A motor's connector box sits on a milled pad, over a window through which the leads pass. Design the flat seal between them. Datum: the pad's front left corner, seen from above; x to the right, y to the rear.

- Pad: 60 × 38.5 mm; the casting's draft takes 0.7 mm off each side by the rear edge. The box covers it and overhangs at the rear.
- Window: x 11 to 48, y 4 to 29, corners rounded 4 mm.
- Metal feet under the box, 7 mm across, at x 4 and 56, y 4 and 34.5, hold the faces 0.8 mm apart. A screw passes through each, unsealed.
- The box's rim is as narrow as 2.5 mm in places.
- IP67 under hosing; the leads must not chafe.
- 3,000 a year.

The window lies off-centre and close to the front edge, so the seal is a frame of uneven width: 4 mm in front, 9.5 behind, 11 and 12 at the sides.

Its corners are cut away by 7.9 mm each way, which leaves the feet 0.4 mm of room and puts the screw holes outside the seal. The inner corner of each cut is rounded 3.5 mm, like the foot. The narrowest rubber, 3.7 mm, is beside the front left foot.

The opening matches the window exactly, so no flap hangs in the way of the leads. Where the box's rim is only 2.5 mm wide, that rim and not the gasket limits the seal, and the joint needs a water test. On the right the pad's draft takes another 0.4 mm, so that only 2.1 mm of rubber is squeezed there.

NBR sheet of 1 mm is squeezed to the 0.8 mm gap, by 20%. A steel-rule die cuts outline and window together.

CAD program (FreeCAD, mm):

```python
"""Box gasket.

The origin lies 28.5 right of the pad's front left corner and 21 behind it, on the gasket's underside; x runs to the right, y to the rear.
PAD_X and WINDOW_X count to the left from the motor's axis, WINDOW_Z to the rear from the pad's front edge.
"""

import math

import FreeCAD as App
import Part
from FreeCAD import Vector

GASKET_T = 1
REAR_Z = 208
COVER_Z = 246.5
REAR_L = COVER_Z - REAR_Z
PAD_X = -13
WINDOW_X = (-31, 6)
WINDOW_Z = (4, 29)
WINDOW_R = 4
BOX_W = 60
POWER_X, POWER_Z = 11.5, 229  # the origin, right of the motor's axis and behind the motor's mounting face
BOX_X, BOX_FRONT = -PAD_X - POWER_X, REAR_Z - POWER_Z
BOX_RECESS = 8
BOX_FOOT_D = 7


def polygon(corners):
    """Corners are (x, y, radius)."""
    points = [Vector(x, y, 0) for x, y, radius in corners]
    arcs = []
    for i, (x, y, radius) in enumerate(corners):
        p = points[i]
        back = (points[i - 1] - p).normalize()
        ahead = (points[(i + 1) % len(points)] - p).normalize()
        half = back.getAngle(ahead) / 2
        setback = radius / math.tan(half)
        middle = p + (back + ahead).normalize() * (radius / math.sin(half) - radius)
        arcs.append((p + back * setback, middle, p + ahead * setback))
    edges = []
    for arc, following in zip(arcs, arcs[1:] + arcs[:1]):
        edges.append(Part.Arc(*arc).toShape())
        edges.append(Part.LineSegment(arc[2], following[0]).toShape())
    return Part.Face(Part.Wire(edges))


BOX_RIGHT = BOX_X + BOX_W / 2


def box_gasket_corners():
    left, right, back = BOX_X - BOX_W / 2, BOX_RIGHT, BOX_FRONT + REAR_L
    inner = [(-x - POWER_X, z + BOX_FRONT, WINDOW_R) for x, z in ((WINDOW_X[0], WINDOW_Z[0]), (WINDOW_X[1], WINDOW_Z[0]), (WINDOW_X[1], WINDOW_Z[1]), (WINDOW_X[0], WINDOW_Z[1]))]
    outer, cut = [], BOX_RECESS - 0.1  # the corners are cut away for the box's feet
    for x, y, sx, sy in ((left, BOX_FRONT, 1, 1), (right, BOX_FRONT, -1, 1), (right, back, -1, -1), (left, back, 1, -1)):
        outer += [(x, y + sy * cut, 0.5), (x + sx * cut, y + sy * cut, BOX_FOOT_D / 2), (x + sx * cut, y, 0.5)][::sx * sy]
    return outer, inner


outer, inner = box_gasket_corners()
gasket = polygon(outer).extrude(Vector(0, 0, GASKET_T))
gasket = gasket.cut(polygon(inner).extrude(Vector(0, 0, GASKET_T)))

result = gasket
Part.show(result)
```
